Two video antennas stand in a V at the back of a quadcopter, and one part is to carry them together with the craft's buzzer. In mm from the midpoint and the ground (x left, y rearward, z up), it mounts on two round posts of 3.5 mm at x = ±10.2, y = 37.8, and has from z = 12.5 to the roof's underside at 28.5. The antenna stems are 3.5 mm thick, pass through (±8.9, 46.8, 26.5), lean 25° back and 25° outward, and end 7 mm below that point, where a 1.1 mm lead comes out. Each is secured with a 2 mm cable tie. Some pilots fit a single antenna of the same thickness in the middle instead. The buzzer, 9 mm across and 5.5 high, goes at (-5, 29.5). Output is 1,000 craft a year.

Sockets at compound angles, a ring and two sleeves in one body make this a part to sinter in PA12 powder, where no direction of pull has to be respected.

The sleeves run from z = 12.5 to 28.4, just under the roof. Their 3.4 mm bore is 0.1 mm tight on the posts, and a 0.8 mm slit lets them spring. The right one springs only up to z = 21.5: from there up the buzzer's bracket closes its slit, and a closed bore that is 0.1 mm too small would jam on the post. So that bore is 3.7 mm from z = 21.5 up, 0.2 mm clear of the post; the 9 mm below still grip. Each antenna socket is 6 mm across with a 3.42 mm bore and holds the stem over 9 mm. A slit of 1.3 mm along it does two jobs: the lead slips in sideways, and the cable tie draws the socket shut on the stem.

Between them, a third socket leans 25° back for the single antenna. Its bore takes 8 mm of the stem. If it were blind there, it would end 6 mm short of the cut-out for the leads, and the lead under the stem would have no way out. So a 2.2 mm hole runs on through its floor, and a slit of 1.3 mm opens it to the rear, both 15 mm down from its mouth into the cut-out. The slit is cut 6 mm back from the socket's axis, as the body behind it is up to 4.2 mm deep. The buzzer drops from above into a ring of 9.3 mm bore and rests on a 1 mm floor with a 6 mm hole; its top ends 0.5 mm below the roof. A cut-out at the foot of the web passes the antennas' leads forward.

The part in build123d (millimetres):

```python
"""V antenna holder. Measured from the midpoint and the ground, as in the brief: sleeves for the two posts, two antenna sockets, one between them for a single antenna, and a ring for the buzzer."""

from build123d import *

BASE_Z = 4
PLATE_T = 1.5
BAY_H = 23
DECK_Z = BASE_Z + PLATE_T
ROOF_Z = DECK_Z + BAY_H
RAIL_X = 12.6
POST_AT = {"front": (RAIL_X, -50.4), "middle": (RAIL_X, -5), "rear": (10.2, 37.8)}
POST_D = 3.5
POST_GRIP, ROOF_PLAY = 0.1, 0.1  # the sleeves are tight on the posts, and end just under the roof
MAST_AT, MAST_LEAN, MAST_SPLAY = (8.9, 46.8, 26.5), 25, 25
MAST_D, MAST_GRIP, MAST_SLIT, MAST_FOOT, SOCKET_D = 3.5, 0.08, 1.3, 7, 6
SLEEVE_D, SLEEVE_BORE, SLEEVE_SLIT, SPLIT_Z = 6.2, POST_D - POST_GRIP, 0.8, 12.5
SLEEVE_CLEAR = POST_D + 0.2  # the right sleeve's bore where it can't spring
BUZZER_AT = (-5, 29.5)
BUZZER_D = 9
BUZZER_Z = 22.5
UP = (Align.CENTER, Align.CENTER, Align.MIN)
DOWN = (Align.CENTER, Align.CENTER, Align.MAX)


def outline(corners):
    """A face through corners (x, y) or (x, y, radius)."""
    with BuildSketch(mode=Mode.PRIVATE) as sketch:
        with BuildLine():
            FilletPolyline([c[:2] for c in corners], radius=[c[2] if len(c) > 2 else 0 for c in corners], close=True)
        make_face()
    face = sketch.sketch.face()
    return face if face.normal_at().Z > 0 else -face


def flipped(points):
    return [(-p[0], *p[1:]) for p in points]


def both(points):
    """Points of the left half, then those of the right: holes, or the corners of a whole outline."""
    return [*points, *flipped(points)[::-1]]


def sleeve_bores():
    """Each sleeve is slit toward the middle, to spring onto its post; the buzzer's bracket closes the right one's slit from z = 21.5 up."""
    x, y = POST_AT["rear"]
    with BuildSketch(mode=Mode.PRIVATE) as bores:
        for side in (1, -1):
            with Locations(Location((side * x, y), -90 - side * 60)):
                Circle(SLEEVE_BORE / 2)
                Rectangle(SLEEVE_D / 2 + 1, SLEEVE_SLIT, align=(Align.MIN, Align.CENTER))
    return bores.sketch


def mast_place(side):
    """Where a video antenna stands in its tie, with z along its stem."""
    return Location((side * MAST_AT[0], *MAST_AT[1:]), (-MAST_LEAN, side * MAST_SPLAY, 0))


x, y = POST_AT["rear"]
top = ROOF_Z - ROOF_PLAY
middle = Location((0, 45, 30.3), (-MAST_LEAN, 0, 0))
with BuildPart() as holder:
    with Locations(*[(px, py, SPLIT_Z) for px, py in both([(x, y)])]):
        Cylinder(SLEEVE_D / 2, top - SPLIT_Z, align=UP)
    with Locations((0, y + 1.5, SPLIT_Z)):
        Box(2 * x, 1.6, top - SPLIT_Z, align=UP)
    with BuildSketch(Plane.YZ):
        add(outline([(y + 2, 14.5), (41.5, 14.5), (45.5, 21.5), (y + 2, 24)]))
    extrude(amount=9, both=True)
    with Locations(mast_place(1) * Pos(0, 0, 2), mast_place(-1) * Pos(0, 0, 2)):
        Cylinder(SOCKET_D / 2, MAST_FOOT + 3.2, align=DOWN)
    with Locations(middle):
        Cylinder(3.4, 10, align=DOWN)
    with BuildSketch(Plane.XY.offset(BUZZER_Z - 1)):
        with Locations(BUZZER_AT):
            Circle(BUZZER_D / 2 + 1.2)
        add(outline([(-x, y), (-x, 32), (-3, 32), (-3, y + 1.5), (-x + 2, y + 1.5)]))
    extrude(amount=top - BUZZER_Z + 1)
    with Locations((*BUZZER_AT, top)):
        CounterBoreHole(3, BUZZER_D / 2 + 0.15, top - BUZZER_Z, 10)
    with Locations((BUZZER_AT[0] - BUZZER_D / 2, BUZZER_AT[1], BUZZER_Z + 2.5)):
        Box(4, 2, 1.2, mode=Mode.SUBTRACT)  # window in the ring
    extrude(sleeve_bores(), amount=top, mode=Mode.SUBTRACT)
    with Locations((-x, y, BUZZER_Z - 1)):
        Cylinder(SLEEVE_CLEAR / 2, top - BUZZER_Z + 1, align=UP, mode=Mode.SUBTRACT)  # clear of the post where the buzzer's bracket closes the slit
    with Locations(mast_place(1) * Pos(0, 0, 2), mast_place(-1) * Pos(0, 0, 2)):
        Cylinder((MAST_D - MAST_GRIP) / 2, MAST_FOOT + 2, align=DOWN, mode=Mode.SUBTRACT)
        Cylinder(1.1, MAST_FOOT + 9, align=DOWN, mode=Mode.SUBTRACT)
        Box(MAST_SLIT, SOCKET_D, MAST_FOOT + 4, align=(Align.CENTER, Align.MIN, Align.MAX), mode=Mode.SUBTRACT)  # lets the lead in, and the tie draw the socket shut
    with Locations((0, y + 3, SPLIT_Z)):
        Box(10, 6, 5, align=UP, mode=Mode.SUBTRACT)  # for the antennas' leads
    with Locations(middle):
        Cylinder(MAST_D / 2, 8, align=DOWN, mode=Mode.SUBTRACT)
        Cylinder(1.1, 15, align=DOWN, mode=Mode.SUBTRACT)  # for the lead, down into the cut-out
        Box(MAST_SLIT, SOCKET_D, 15, align=(Align.CENTER, Align.MIN, Align.MAX), mode=Mode.SUBTRACT)  # lets the lead in from the rear

result = holder.part
```
